- This joint ties the foot of a leaning leg to a level ground skid on a spraying drone.
- Measure from the crossing of the two axes, with z up the leg.
- Skid: a 25 mm tube that runs through at 68.6° from +z, with an M4 cross hole at the crossing.
- Leg: a 25 mm tube that ends at z = 20, with an M4 cross hole at z = 44.
- Both cross holes are square to the plane of the tubes. The tubes are raw stock, to be bonded.
- The skid's rubber foot is 36 mm outside. It begins 20 mm beyond the crossing, on the side where skid and leg make the obtuse angle, and touches ground about 33 mm beyond the crossing. It pushes up with 900 N at a hard touchdown; the leg leans 31° from upright.
- Mud, stubble, chemicals and water.
- The same piece must serve every corner: 800 a year.

The ground load is off both axes, so the leg's sleeve bends. At its mouth, 58 mm up, the leg's lean gives 27 N m and the foot's offset up to 30 more. On a sleeve of 31 mm outside and 25.35 inside that is 57 N m / 1,617 mm³ = 35 MPa, modest for cast aluminium.

I choose investment casting in A356, since it forms both angled seats at once, and 800 a year carries the wax die. The leg's seat is 38 mm deep and ends on a shoulder, so the leg can't sink. The skid's sleeve is 32 mm outside and 46 long, open at both ends, so that the skid slides through.

Two M4 screws cross the seats, clear in one wall and tapped in the other, with 10 mm bosses 35 mm long for flat seats. They hold the angles while the epoxy sets. Symmetry about the tubes' plane lets one casting fit all corners.

The model, in FreeCAD:

```python
"""Skid tee."""

import math

import FreeCAD as App
import Part
from FreeCAD import Vector

CAST_FILLET = 1  # in the castings' inside corners
BOSS_D = 10
SKID_Z = 18
LEG_TILT = 31
LEG_D = 25
LEG_FROM = 20
LEG_L = 580
RAIL_Z = 304
SLEEVE_D = 32
LEG_PLAY = 0.35
SCREW_SPAN = 35
TILT = math.radians(LEG_TILT)
RAIL_T = (RAIL_Z - SKID_Z) / math.cos(TILT)  # along a leg
TEE_ANGLE = math.degrees(math.acos(math.sin(TILT) / math.sqrt(2)))
LEG_SCREW_TS = (44, RAIL_T, LEG_FROM + LEG_L - 22)  # the leg's cross holes, from the crossing; only the first lies in this piece
CLEAR = {3: 3.4, 4: 4.5, 5: 5.5, 6: 6.6}


def rod(start, way, d, length):
    return Part.makeCylinder(d / 2, length, start, way)


def cross_screw(centre, way, span, bore):
    """A screw across a sleeve: clear in the wall that `way` points to, tapped in the other."""
    end = way * (span / 2 + 0.5)
    thread = (span - bore) / 2 + 2
    return [rod(centre + end, -way, CLEAR[4], span / 2), rod(centre - end, way, 4, thread + 0.5)]


CROSS = Vector(math.sin(math.radians(TEE_ANGLE)), 0, math.cos(math.radians(TEE_ANGLE)))  # along the skid, away from the foot
UP = Vector(0, 0, 1)
LEG_SEAT = LEG_D + LEG_PLAY


def core(way, seat, start, mouth, neck=None):
    """A round seat along `way`, with its lead-in; `neck`: where the narrower room behind its shoulder begins."""
    r = seat / 2
    parts = [
        Part.makeCone(r, r + 0.8, 0.8, way * (mouth - 0.8), way),
        rod(way * mouth, way, seat + 1.6, 1),
    ]
    if neck is not None:
        parts.append(rod(way * neck, way, seat - 4, start - neck))
    return rod(way * start, way, seat, mouth - 0.8 - start).multiFuse(parts)


tee = rod(CROSS * -18, CROSS, SLEEVE_D, 46)
tee = tee.fuse(rod(Vector(0, 0, 0), UP, SLEEVE_D - 1, 58))
for z in (0, LEG_SCREW_TS[0]):
    tee = tee.fuse(rod(Vector(0, -SCREW_SPAN / 2, z), Vector(0, 1, 0), BOSS_D, SCREW_SPAN))
tee = tee.removeSplitter()

# The inside corners are the curves where two cylinders meet; rims are circles and seams are lines
creases = [e for e in tee.Edges if not isinstance(e.Curve, (Part.Line, Part.Circle))]
tee = tee.makeFillet(CAST_FILLET, creases)

tee = tee.cut(core(CROSS, LEG_SEAT, -19, 28))
tee = tee.cut(core(UP, LEG_SEAT, LEG_FROM, 58, 6))

for z in (0, LEG_SCREW_TS[0]):
    for hole in cross_screw(Vector(0, 0, z), Vector(0, 1, 0), SCREW_SPAN, LEG_D):
        tee = tee.cut(hole)

result = tee
Part.show(result)
```
